We need the two long members at the bottom of a cabinet's frame, one at each side, 400 a year. Measure from the middle of the member's length.

- Levelling feet screw into upright round bushes, 20 mm in diameter and 28 mm long, at -240 and +240. They pass right through the member.
- Four cross members, 25 mm square, butt against its inner face at -257.5, -85, +85 and +257.5.
- Two posts, 25 mm square, stand on its top at -202.5 and +147.5.

The full machine weighs about 240 kg, so each side carries 1.2 kN. Take it all at the two inner cross members. The place is damp, with drips of greywater, and nobody will repaint it.

The load decides the section. With 600 N at each inner cross member, 155 mm from the nearest foot, the bending moment is 93 N m. A square tube of 25 × 25 × 1.5 has a section modulus of about 1,000 mm³, so it sees 93 MPa. 304 stainless yields at about 200 MPa and needs no paint in the wet. The 25 mm width also matches the posts and cross members, so their faces meet flush for welding.

The tube is sawn to 540 mm, which ends it level with the outer cross members. Two 20.2 mm holes go through top and bottom walls at ±240 for the bushes. They fit between the side walls with 0.9 mm to spare each side, so the bush can be welded at both walls. The holes cost much of the section, but they lie at the supports, where bending is small. Passivating follows the welding.

The part in CadQuery (millimetres):

```python
"""Base rail. It is drawn along z from one end, with y up; the middle of its length, from which the brief measures, lies at z = 270."""

import cadquery as cq


def both(value):
    return (-value, value)


TUBE, TUBE_WALL, TUBE_R = 25, 1.5, 2
BASE_HALF = 270
FOOT_Y = 240
BUSH_HOLE = 20.2


def square_tube(length, w=TUBE, h=TUBE, wall=TUBE_WALL, r=TUBE_R):
    outer = cq.Workplane("XY").rect(w, h).extrude(length).edges("|Z").fillet(r)
    inner = cq.Workplane("XY").rect(w - 2 * wall, h - 2 * wall).extrude(length)
    if r > wall:
        inner = inner.edges("|Z").fillet(r - wall)
    return outer.cut(inner)


bores = (
    cq.Workplane("XZ", origin=(0, 0, BASE_HALF))
    .pushPoints([(0, y) for y in both(FOOT_Y)])
    .circle(BUSH_HOLE / 2)
    .extrude(TUBE, both=True)
)

result = square_tube(2 * BASE_HALF).cut(bores)
```
